- Bearing for the joints of a scissor lift stage. It sits in the eye of an aluminium link and turns on a fixed steel stud.
- Datum: the eye's inner face. The eye is 11 mm thick with a 10 mm bore and a 6.5 mm outside radius.
- The stud's ground journal is 7.985 mm in diameter. It starts at the part that carries it, 1 mm inside the datum, and ends 9.4 mm beyond the datum.
- A steel washer, 12 mm across, is drawn lightly against the eye's outer face.
- Two such eyes form a fork that must slip over its carrier with the bushes already in place.
- Radial load 460 N at worst. The joint swings through 43° at the link ends and 85° at the centre, slowly, up to 30 times a day.
- Greased, unsealed, dry room.
- 4,000 a year, ten to a stage.

Slow swinging under grease suits a plain phosphor bronze bush. The journal bears over about 9.8 mm, so the pressure is 460 / (8 × 9.8) = 6 MPa.

The body is 10.03 mm in diameter for a press fit in the 10 mm eye, and 11 mm long, so it ends level with the eye's outer face where the washer runs. The bore is 8 mm and is sized after pressing, since the press closes it.

A flange takes the side load between eye and carrier. It is 0.95 mm thick in a 1 mm gap, and the remaining 0.05 mm a side lets the fork slip on. At 12 mm across it stays inside the 13 mm eye.

Everything is round, so bush and bore are turned and reamed in one chucking and the flange is faced in a second. The bore has 0.3 mm lead-ins at both ends, and the outer end of the body is tapered to start the press.

The part in FreeCAD (millimetres):

```python
"""Pivot bush."""

import FreeCAD as App
import Part
from FreeCAD import Vector

LEAD_IN = 0.3
ARM_THICKNESS = 11
ARM_GAP = 1
BUSH_BORE = 8  # H7, sized in line after pressing
BUSH_SEAT = 10
BUSH_PRESS = 0.03
BUSH_FLANGE_D = 12
FORK_PLAY = 0.05  # a side, for the fork to go on; the washers take it up
BUSH_FLANGE = ARM_GAP - FORK_PLAY


def turned(profile):
    """Revolves a profile of (radius, place along the axis)."""
    points = [Vector(r, 0, z) for r, z in profile]
    section = Part.Face(Part.makePolygon(points + points[:1]))
    return section.revolve(Vector(0, 0, 0), Vector(0, 0, 1), 360)


bore, body, flange = BUSH_BORE / 2, (BUSH_SEAT + BUSH_PRESS) / 2, BUSH_FLANGE_D / 2
outside = [(flange, -BUSH_FLANGE), (flange, 0), (body, 0), (body, ARM_THICKNESS - 2 * LEAD_IN), (body - LEAD_IN, ARM_THICKNESS)]
inside = [(bore + LEAD_IN, ARM_THICKNESS), (bore, ARM_THICKNESS - LEAD_IN), (bore, LEAD_IN - BUSH_FLANGE), (bore + LEAD_IN, -BUSH_FLANGE)]
bush = turned(outside + inside)

result = bush
Part.show(result)
```
